This is the stop control of an underwater vehicle: while it is in, the propellers may run; pulled out, they stop. It works by a magnet, 5 mm across and 3 mm thick, which closes a reed switch behind a solid wall.

It plugs into an aluminium socket in the hull's side. From the socket's outer face, the bore is 9 mm across and 16.5 mm deep, with a flat floor 2 mm thick. The switch lies directly behind the floor, and the magnet should come within 4 mm of it.

The bore is open to the sea, down to 100 m. The key must stay in by itself under way, yet come out with two fingers or a tug on a cord. Trapped water must not hold it in or push it out. A 6 × 1.5 mm O-ring is available. We build 12 vehicles a year, with one key each.

The magnet's gap comes first. An 8.8 mm stem, 16 mm long, stops 0.5 mm short of the floor. The magnet sits in its end under 0.5 mm of epoxy, so it lies 0.5 + 0.5 + 2 = 3 mm from the switch.

I turn the key from 6061-T6 and anodise it. Aluminium does not disturb the magnet, and it matches the socket.

Friction holds the key in. The O-ring lies in a groove 2 mm wide with a 6.5 mm root, which stretches the ring by 8% and thins its 1.5 mm cord to 1.46 mm. The bore leaves 1.25 mm for it: a squeeze of 14%. Such a ring also seals water in below it. A 2 mm hole down the middle, with a cross hole under the ring, lets the water pass both ways.

The head is 16 mm across and 7 mm high. A waist 9 mm across and 4 mm wide gives fingertips an edge to pull on, and a 2.5 mm hole through it takes a cord. This hole crosses the one down the middle, so the cord must be no thicker than 1.5 mm: one that fills its hole would shut the water in.

The model, in FreeCAD:

```python
"""Key."""

import math
import FreeCAD as App
import Part
from FreeCAD import Vector

EDGE = 0.5
POINT = 1 / math.tan(math.radians(59))
KEY_D, KEY_T, KEY_SHOULDER, KEY_WAIST_D, KEY_WAIST_L = 16, 7, 1, 9, 4  # two fingers or a cord pull it out
KEY_STEM_D = 8.8
KEY_STEM_L = 16
KEY_RING_Z = -3.5
KEY_GROOVE_W = 2
KEY_GROOVE_D = 6.5
KEY_VENT_D, KEY_VENT_Z, KEY_EYE_D = 2, -7, 2.5
MAGNET_D = 5
MAGNET_T = 3
MAGNET_COVER = 0.5
GLUE = 0.1


def turned(*corners):
    """A round piece about the z axis, from the (radius, z) corners of its closed outline."""
    points = [Vector(r, 0, z) for r, z in corners]
    face = Part.Face(Part.makePolygon(points + points[:1]))
    return face.revolve(Vector(0, 0, 0), Vector(0, 0, 1), 360)


def drilled(d, depth):
    """A blind hole that ends in the drill's point."""
    return turned((0, 0), (0, -depth - d / 2 * POINT), (d / 2, -depth), (d / 2, 0))


KEY_WAIST_Z = KEY_SHOULDER + KEY_WAIST_L / 2

key = turned(
    (0, -KEY_STEM_L),
    (KEY_STEM_D / 2 - EDGE, -KEY_STEM_L),
    (KEY_STEM_D / 2, EDGE - KEY_STEM_L),
    # O-ring groove
    (KEY_STEM_D / 2, KEY_RING_Z - KEY_GROOVE_W / 2),
    (KEY_GROOVE_D / 2, KEY_RING_Z - KEY_GROOVE_W / 2),
    (KEY_GROOVE_D / 2, KEY_RING_Z + KEY_GROOVE_W / 2),
    (KEY_STEM_D / 2, KEY_RING_Z + KEY_GROOVE_W / 2),
    (KEY_STEM_D / 2, 0),
    (KEY_D / 2, 0),
    # waist
    (KEY_D / 2, KEY_SHOULDER),
    (KEY_WAIST_D / 2, KEY_SHOULDER),
    (KEY_WAIST_D / 2, KEY_SHOULDER + KEY_WAIST_L),
    (KEY_D / 2, KEY_SHOULDER + KEY_WAIST_L),
    (KEY_D / 2, KEY_T),
    (0, KEY_T),
)

# magnet pocket, open at the stem's end
key = key.cut(Part.makeCylinder(MAGNET_D / 2 + GLUE / 2, MAGNET_T + MAGNET_COVER, Vector(0, 0, -KEY_STEM_L)))

# eye for the cord
key = key.cut(Part.makeCylinder(KEY_EYE_D / 2, KEY_WAIST_D + 2, Vector(0, KEY_WAIST_D / 2 + 1, KEY_WAIST_Z), Vector(0, -1, 0)))

# lets the water in and out under the O-ring
key = key.cut(Part.makeCylinder(KEY_VENT_D / 2, KEY_STEM_D + 2, Vector(0, KEY_STEM_D / 2 + 1, KEY_VENT_Z), Vector(0, -1, 0)))
key = key.cut(drilled(KEY_VENT_D, KEY_T - KEY_VENT_Z).translated(Vector(0, 0, KEY_T)))

result = key.removeSplitter()
Part.show(result)
```
